- Two batteries stand side by side on the flat steel floor of a robot's hull. Something must keep them from sliding.
- Each battery: 197 long (fore and aft), 175 wide, 180 high, 9.5 kg, upright corners rounded R6. Their centres lie 97.5 to each side of the middle line.
- Two round bosses of 18, 14 high, stand on the middle line, 50 ahead of and behind the batteries' centre. They already stop inward movement.
- A tray clamps the batteries from above.
- The hull's walls stand 197 to each side of the middle.
- Worst load: a stop from 1.2 m/s within 30 mm, which is 24 m/s², or about 460 N for both.
- Batteries are lowered in from above by hand, without a view of the floor.
- The hull may be damp. Its drain lies in the floor on the middle line, 760 behind the batteries' centre. 60 a year.

The batteries need a stop ahead, behind and on their outer sides, and they must drop in easily. Four separate angles would each have to be set out on the floor. One ring sets all four stops at once, so I laser-cut it from 6 mm S235 and weld it down; it is powder-coated with the hull.

The pair measures 197 x 370. The opening is 200 x 373, which leaves 1.5 on each side: enough to find the way in blind, and little enough that the batteries don't rattle. The opening's corners are R4, tighter than the batteries' R6, so the corners never bind.

The rim is 7.5 wide, which makes the ring 215 x 388 and leaves 3 to each hull wall. A height of 6 is enough because the clamp stops the batteries from rising. The 460 N spread over 350 mm of battery front give 460 / (350 × 6) = 0.2 MPa on the cases.

A closed ring would dam the floor: water that gathers inside it would stand up to 6 deep round the batteries and couldn't run to the drain. So the ring's rear side has a gap 10 wide, cut right through on the middle line. The batteries stand 20 apart there, so they lose no stop, and the ring stays one piece.

The model, in CadQuery:

```python
"""Battery kerb."""

import cadquery as cq

PLATE = 6
BATTERY_Y = 97.5
BATTERY_L = 197
BATTERY_W = 175
BATTERY_PLAY = 3
DRAIN_GAP = 10


def window(length, width, radius=4):
    return (
        cq.Workplane("XY")
        .rect(length, width)
        .extrude(PLATE)
        .edges("|Z")
        .fillet(radius)
    )


kerb = window(BATTERY_L + 18, 2 * BATTERY_Y + BATTERY_W + 18, 10).cut(
    window(BATTERY_L + BATTERY_PLAY, 2 * BATTERY_Y + BATTERY_W + BATTERY_PLAY)
)

# through the rear side, so that water runs to the hull's drain
drain = cq.Workplane("XY").center(-BATTERY_L / 2, 0).rect(40, DRAIN_GAP).extrude(PLATE)

result = kerb.cut(drain)
```
